A pool robot's shell and top panel leave a gap round the nose. This trim piece fills it. Millimetres: x across, y forward, z up.
- Gap, seen from the side (y, z): the shell's edge below runs (80,178), (−57,183), (−64,186.5), (−72,195), (−106.5,196.5). The panel's edge above runs straight from (80,197.5) to (−107,205.5). The shell closes the gap at y −107.
- Surface that shell and panel follow: half width 145 and front y 44 at z 176; 141 and 32 at z 193; 137 and 22 at z 203. The panel's border stands 0.5 out from this surface. The trim must lie slightly behind both.
- The panel has four bosses, 8 across, at (±76, 0) and (±110, −92), which pass down to the shell. Its screws clamp the joint.
- No load but knocks. Sun and chlorinated water.
- 20,000 a year.

The panel's screws already clamp this joint, so the trim needs no fastening of its own. I give it a flange that lies under the panel, and let the shell carry its lower edge.

Two eyes on the flange go round the panel's front bosses, with holes about 1 wider than these, and keep the band from creeping forward or sideways. Elsewhere the inside of the flange is cut away.

Wall and flange are both 2.4 thick, which suits an even moulding in black ASA, a plastic that keeps its colour in the sun. The face lies 0.8 behind the shell's surface and 1.3 behind the panel's, so small errors in the three mouldings read as a shadow line and not as a step. The tail ends 0.2 to 0.7 short of the shell's sloping step, as play for length.

The part in FreeCAD (millimetres):

```python
"""Band."""

import FreeCAD as App
import Part
from FreeCAD import Vector
import math

SKIN = [
    (128, 152, 61.5, -361.5, 0.80, 0.68),
    (140, 151, 59.5, -361, 0.77, 0.68),
    (157, 149, 55, -360, 0.71, 0.67),
    (176, 145, 44, -358.5, 0.63, 0.64),
    (193, 141, 32, -355.5, 0.53, 0.61),
    (203, 137, 22, -351, 0.49, 0.60),
    (210, 131.5, 11, -343, 0.47, 0.58),
    (215, 120, -3, -333, 0.47, 0.57),
    (218, 103, -15, -323, 0.47, 0.57),
    (219.5, 84, -25, -313, 0.47, 0.57),
]
LID_Z = 209.5
BAND_END_Y = -107
PANEL_Y = -135.5
DECK_LINE = [(80, 178), (-57, 183), (-64, 186.5), (-72, 195), (BAND_END_Y + 0.5, 196.5), (BAND_END_Y, 205.5), (PANEL_Y, LID_Z), (-420, LID_Z)]  # top of the shell, from the side
SEAM_LINE = [(80, 197.5), *DECK_LINE[-3:]]  # lower edge of panel and lid
BAND_SUNK = 0.8
BAND_WALL = 2.4
PANEL_SCREWS = [(-76, 0), (76, 0), (-110, -92), (110, -92)]


def post(x, y, d, z0, z1):
    """A round boss or hole, d across."""
    return Part.makeCylinder(d / 2, z1 - z0, Vector(x, y, z0))


def pad(x0, x1, y0, y1, z0, z1, r):
    """A block, rib or pocket with that outline, and corners of radius r."""
    block = Part.makeBox(x1 - x0, y1 - y0, z1 - z0, Vector(x0, y0, z0))
    return block.makeFillet(r, [e for e in block.Edges if abs(e.Vertexes[0].Z - e.Vertexes[-1].Z) > 1])


def across(points, x0, x1):
    """An outline (y, z) seen from the side, drawn through from x0 to x1."""
    corners = [Vector(x0, y, z) for y, z in points]
    return Part.Face(Part.makePolygon(corners + corners[:1])).extrude(Vector(x1 - x0, 0, 0))


def shifted(points, by):
    """An open line of straight runs, moved to its left."""
    points = [Vector(u, v, 0) for u, v in points]
    ways = [(b - a).normalize() for a, b in zip(points, points[1:])]
    normals = [Vector(-way.y, way.x, 0) for way in ways]
    moved = [p + (a + b) * (by / (1 + a.dot(b))) for p, a, b in zip(points, normals[:1] + normals, normals + normals[-1:])]
    return [(p.x, p.y) for p in moved]


def under(line, less=0):
    """All that lies below a line (y, z) that runs from front to rear."""
    line = shifted(line, less)
    return across([*line, (line[-1][0], -60), (line[0][0], -60)], -260, 260)


def plan(z, half, front, rear, full_front, full_rear):
    """The body's outline at one height: straight sides between four flowing corners."""
    nose, tail = 0.8 * half, 0.9 * half
    right = [
        [(0, front), (full_front * half, front), (half, front), (half, front - (1 - full_front) * nose), (half, front - nose)],
        [(half, front - nose), (half, rear + tail)],
        [(half, rear + tail), (half, rear + (1 - full_rear) * tail), (half, rear), (full_rear * half, rear), (0, rear)],
    ]
    curves = right + [[(-x, y) for x, y in reversed(curve)] for curve in reversed(right)]
    edges = []
    for curve in curves:
        bezier = Part.BezierCurve()
        bezier.setPoles([Vector(x, y, z) for x, y in curve])
        edges.append(bezier.toShape())
    return Part.Wire(edges)


def refined(values):
    """The values, and one between each two that lies on a smooth curve through them."""
    v = [3 * (values[0] - values[1]) + values[2], *values, 3 * (values[-1] - values[-2]) + values[-3]]
    return [x for a, b, c, d in zip(v, v[1:], v[2:], v[3:]) for x in (b, (9 * (b + c) - a - d) / 16)] + [values[-1]]


def flowing(rows, inset=0):
    """A smooth body through outlines at rising heights, or what lies inset under its surface."""
    rows, outlines = list(zip(*map(refined, zip(*rows)))), []
    for k, (z, half, front, rear, *full) in enumerate(rows):
        low, high = rows[max(k - 1, 0)], rows[min(k + 1, len(rows) - 1)]
        rise, runs = high[0] - low[0], [abs(high[i] - low[i]) for i in (1, 2, 3)]
        drop = inset * runs[0] / math.hypot(rise, runs[0])
        side, nose, tail = ((inset * math.hypot(rise, run) - drop * run) / rise for run in runs)
        outlines.append(plan(z - drop, half - side, front - nose, rear + tail, *full))
    return Part.makeLoft(outlines, True, False, False, 8)


def walled(outline, steps):
    """A body with straight walls between copies of an outline (half width, front, rear, fullness) at steps (height, growth)."""
    half, front, rear, *full = outline
    return Part.makeLoft([plan(z, half + more, front + more, rear - more, *full) for z, more in steps], True, True)


def skin(inset=0):
    return flowing(SKIN, inset)


band = skin(BAND_SUNK).common(under(SEAM_LINE))
band = band.cut(skin(BAND_SUNK + BAND_WALL).common(under(SEAM_LINE, BAND_WALL)))
band = band.common(Part.makeBox(520, 200, 300, Vector(-260, BAND_END_Y + 0.7, 0)))
band = band.cut(under(DECK_LINE))
# the flange under the panel, with two eyes round the panel's front bosses
eyes = [pad(x - 9, x + 9, y - 9, y + 30, 170, 215, 6) for x, y in PANEL_SCREWS[:2]]
band = band.cut(walled((126, 11, -340, 0.47, 0.5), [(175, 0), (212, 0)]).cut(eyes))
band = band.cut([post(x, y, 9, 190, 212) for x, y in PANEL_SCREWS[:2]])

result = band
Part.show(result)
```
